Between a robot's roll reducer and its forearm sits one connecting piece. Zero is the reducer's output face; count forward.

- Reducer output: 88 mm across, 66 mm recess 4 deep, twelve M5 threads on 78 mm, from 15°.
- Support bearing 90 × 115 × 13: inner ring from 24 to 37. Its housing ends at 38, and has a 4 mm notch in its rim at 180°. This piece needs one to match: a gauge in both sets the roll axis to zero.
- Forearm: 118 mm flange, rear face at 52, with a 66 mm recess 5 deep. It brings eight M6 screws on 104 mm, from 22.5°, and a 5 mm dowel at radius 52, at 0°.
- A thin 54 mm shield tube is bonded in the middle. It comes from behind and must stop at 54.

The forearm and its load bend the joint with about 100 N m at rest; the elbow drive can put in 600 at most. Roll torque peaks at 90 N m. We build 400 a year.

Twelve long screws have to pass inside a 90 mm bearing seat, so little metal is left: 2.25 mm outside each hole in the 88 mm body behind that seat. Bending is still no trouble: 600 N m stresses that body, holes counted, with about 11 MPa. The screw heads choose the alloy. An M5 tightened to 9 N m pulls with about 9 kN and presses its seat, 8 mm across round a 5.5 mm hole, with 340 MPa. 6061-T6 yields at about 275, 7075-T6 at about 500, so it is 7075-T6. The hub is turned from tube.

A 66 mm pilot enters the reducer and a 90 mm journal carries the bearing. Both are cut in one set-up, since the reducer's own bearing and this one share a shaft line. A 96 mm shoulder stops the inner ring. The 118 mm flange starts at 40, 2 mm clear of the housing, and its 12 mm thickness holds the M6 threads and the dowel. The M5 heads sink 6 mm into its front face, so the forearm seats flat, centred on a 4 mm spigot. The 54.1 mm bore leaves a glue gap and ends in a 53 mm lip that stops the tube.

The model, in CadQuery:

```python
"""Roll hub. z points forward; the reducer's output face, the brief's zero, lies at z = 46."""

import cadquery as cq

PLAY = 0.04  # taken off the spigot that centres the forearm
CLOSE, BOND = 0.01, 0.1  # taken off a pilot that centres gearing, and added to a bore that is glued
TIGHT = 0.01
CLEAR = {3: 3.4, 4: 4.5, 5: 5.5, 6: 6.6, 8: 9, 10: 11, 16: 18}
MARK_W = 4  # an axis stands at its zero when a gauge this thick enters the notches on both of its sides
BEARINGS = {"688": (8, 10.6, 16, 5), "698": (8, 11.5, 19, 6), "6000": (10, 15.1, 26, 8), "6805": (25, 28.8, 37, 7), "6818": (90, 98, 115, 13), "RA6008": (60, 66, 76, 8)}
ROLL_OUT_Y = 46
ROLL_OUT_D = 88
ROLL_OUT_PCD = 78
SNOUT_END = 84
ROLL_BEARING_Y = 70
THIN_WALL = 0.5
HUB_D = 118
HUB_FLANGE = SNOUT_END + 2
TUBE_START = 98
SPIGOT_D = 66
TUBE_PCD = 104
GUIDE_D = 54
HUB_END = TUBE_START + 4
HUB_JOURNAL, HUB_SHOULDER = BEARINGS["6818"][0] + TIGHT, ROLL_BEARING_Y + BEARINGS["6818"][3]

# (diameter, z) with z rising
OUTSIDE = [
    (SPIGOT_D - 1, ROLL_OUT_Y - 3),
    (SPIGOT_D - CLOSE, ROLL_OUT_Y - 2.5),
    (SPIGOT_D - CLOSE, ROLL_OUT_Y),
    (ROLL_OUT_D, ROLL_OUT_Y),
    (ROLL_OUT_D, ROLL_BEARING_Y - 3),
    (HUB_JOURNAL, ROLL_BEARING_Y - 1),
    (HUB_JOURNAL, HUB_SHOULDER),
    (96, HUB_SHOULDER),
    (96, HUB_FLANGE),
    (HUB_D - 1, HUB_FLANGE),
    (HUB_D, HUB_FLANGE + 0.5),
    (HUB_D, TUBE_START - 0.5),
    (HUB_D - 1, TUBE_START),
    (SPIGOT_D - PLAY, TUBE_START),
    (SPIGOT_D - PLAY, HUB_END - 0.5),
    (SPIGOT_D - 1, HUB_END),
]
INSIDE = [
    (GUIDE_D + 1, ROLL_OUT_Y - 3),
    (GUIDE_D + BOND, ROLL_OUT_Y - 2.5),
    (GUIDE_D + BOND, HUB_END - 2),
    (GUIDE_D - 2 * THIN_WALL, HUB_END - 2),
    (GUIDE_D - 2 * THIN_WALL, HUB_END - 1),
    (GUIDE_D + 1, HUB_END),
]

hub = (
    cq.Workplane("XZ")
    .polyline([(d / 2, z) for d, z in OUTSIDE + INSIDE[::-1]])
    .close()
    .revolve(360, (0, 0), (0, 1))
)

result = (
    hub.copyWorkplane(cq.Workplane("XY", origin=(0, 0, TUBE_START)))
    # screws into the reducer's output, with their heads sunk
    .polarArray(ROLL_OUT_PCD / 2, 15, 360, 12)
    .cboreHole(CLEAR[5], 9.5, 6)
    # M6 threads and a dowel for the tube
    .polarArray(TUBE_PCD / 2, 22.5, 360, 8)
    .hole(6)
    .pushPoints([(TUBE_PCD / 2, 0)])
    .hole(5)
    # zero mark, open at the rim
    .pushPoints([(-HUB_D / 2, 0)])
    .slot2D(8 + MARK_W, MARK_W)
    .cutBlind(-(TUBE_START - HUB_FLANGE - 2))
)
```
